On a stacker's fork carriage, two lifting chains with M16 threaded ends each pull up with 8.2 kN, and one cross member must take them, 60 a year. Distances run back from the carriage plate's rear face and sideways from the middle: the chains are at 126 mm and ±195 mm, a sensor lead's M12 × 1.5 gland at 98 mm and 173 mm to the right, and an encoder wire needs a 6 mm hole at 145 mm and 120 mm to the left. Side cheeks stand at ±245 mm, fork shanks fill the first 75 mm between 162.5 and 202.5 mm each side, and the mast's cross tie passes at 190 mm.

The chains hang close to the side cheeks, so the shortest load path is a bar from cheek to cheek. It is laser-cut from 20 mm S355 plate, with the holes then drilled and tapped.

The bar is 490 mm wide and 78 mm deep, and passes 5 mm behind the fork shanks. Between the shanks a 300 mm wide tongue runs forward to the carriage plate, so the bar can be welded on three sides and won't twist.

Each chain pulls 50 mm from a cheek. Across its 17.5 mm hole, 8.2 kN × 50 mm / 4,030 mm³ gives about 102 MPa, even without help from the tongue. The lead's gland and the encoder's wire have their holes in the same plate, which saves two brackets. The rear edge stays 32 mm clear of the mast's cross tie.

CAD program (OpenSCAD, mm):

```openscad
// Anchor bar. The carriage plate's rear face is at y = 925 and y runs forward; x = 0 is the middle, and the bar's underside is z = 0.

$fn = 96;
eps = 0.01;

SIDES = [-1, 1];
CLEAR = [[3, 3.4], [4, 4.5], [5, 5.5], [6, 6.6], [8, 9], [10, 11], [12, 13.5], [16, 17.5]];  // ISO 273, medium

// A whole outline from its right half.
function symmetric(half) = [
    each half,
    for (i = [len(half) - 1 : -1 : 0]) [-half[i][0], half[i][1]]
];

FORK_FACE = 940;
SHANK_Y = 850;
CHEEK_X = 265;
CHAIN_X = 195;
CHAIN_D = 14;
SHEAVE_D = 110;
SHEAVE_Y = 737;
CHAIN_R = (SHEAVE_D + CHAIN_D) / 2;
LEAD_GROOVE = 22;
LEAD_X = CHAIN_X - LEAD_GROOVE;
LEAD_Y = [699, 827];  // the sensor lead is held at two places: the first y is on the mast, the second in this bar
GRIP_THREAD = [12, 1.5, 10];
CARRIAGE_T = 15;
CARRIAGE_CHEEK_T = 20;
CARRIAGE_Y = FORK_FACE - CARRIAGE_T;
ANCHOR_T = 20;
ANCHOR_D = 16;
FORK_WIRE_AT = [-120, 780];

module hole(d, spot) {
    translate([spot[0], spot[1], -eps])
        cylinder(d = d, h = ANCHOR_T + 2 * eps);
}

half = CHEEK_X - CARRIAGE_CHEEK_T;

difference() {
    linear_extrude(ANCHOR_T)
        polygon(symmetric([
            [half, SHEAVE_Y + CHAIN_R - 32],
            [half, SHANK_Y - 5],
            [150, SHANK_Y - 5],
            [150, CARRIAGE_Y]
        ]));
    for (s = SIDES)
        hole(lookup(ANCHOR_D, CLEAR), [s * CHAIN_X, SHEAVE_Y + CHAIN_R]);
    hole(GRIP_THREAD[0], [LEAD_X, LEAD_Y[1]]);
    hole(6, FORK_WIRE_AT);
}
```
